Ground crew should see at a glance whether a drone's legs are up or down, so each leg gets a coloured band. It goes round a straight tube, 22.0 mm outside diameter with a wall of only 1 mm, which may not be drilled or squeezed.

The band starts 199 mm from the leg's pivot and should be at least 15 mm long. It is pushed on from the tube's lower end before the foot is fitted, and then stays for good. It carries no load beyond knocks in the vehicle and on stony ground. Sun, rain and -10 to 40 °C must not loosen it. It rides on a leg that a small servo lifts, so keep it to a few grams. We need 2,000 a year.

A thin tube that may be neither drilled nor squeezed leaves bonding, so this is a plain ring with room for glue. It is moulded in PA6-GF30, coloured right through, so that scratches do not remove the marking.

The ring is 17 mm long and 27 mm across, which stands 2.5 mm proud of the tube. The bore is 22.1 mm at its narrow end, 0.1 mm over the tube, and widens to about 22.5 mm at the other. This 0.6 degree taper lets the core out of the mould.

The outside tapers by the same angle in the same direction, so the wall stays near 2.3 mm throughout and cools evenly. The smaller end has a 0.8 mm round on its outer edge. The ring weighs about 4 g.

CAD program (CadQuery, mm):

```python
"""Lower collar: the leg's coloured band.

z = 0 is its wide, lower end, 216 mm from the leg's pivot; the narrow end, at z = 17, faces the pivot and lies 199 mm from it.
"""

from math import radians, tan
import cadquery as cq

CORE_DRAFT = 0.6
GLUE_GAP = 0.1
LEG_D = 22
COLLAR_D = 27
LOWER_COLLAR = (199, 17)


def slope(length, angle):
    return length * tan(radians(angle))


length = LOWER_COLLAR[1]

r, inner = COLLAR_D / 2, (LEG_D + GLUE_GAP) / 2
ring = (
    cq.Workplane("XZ")
    .polyline([
        (inner + slope(length, CORE_DRAFT), 0),
        (r, 0),
        (r - slope(length, CORE_DRAFT), length),
        (inner, length),
    ])
    .close()
    .revolve(360, (0, 0, 0), (0, 1, 0))
    .faces(">Z")
    .edges(cq.selectors.RadiusNthSelector(-1))
    .fillet(0.8)
)

result = ring
```
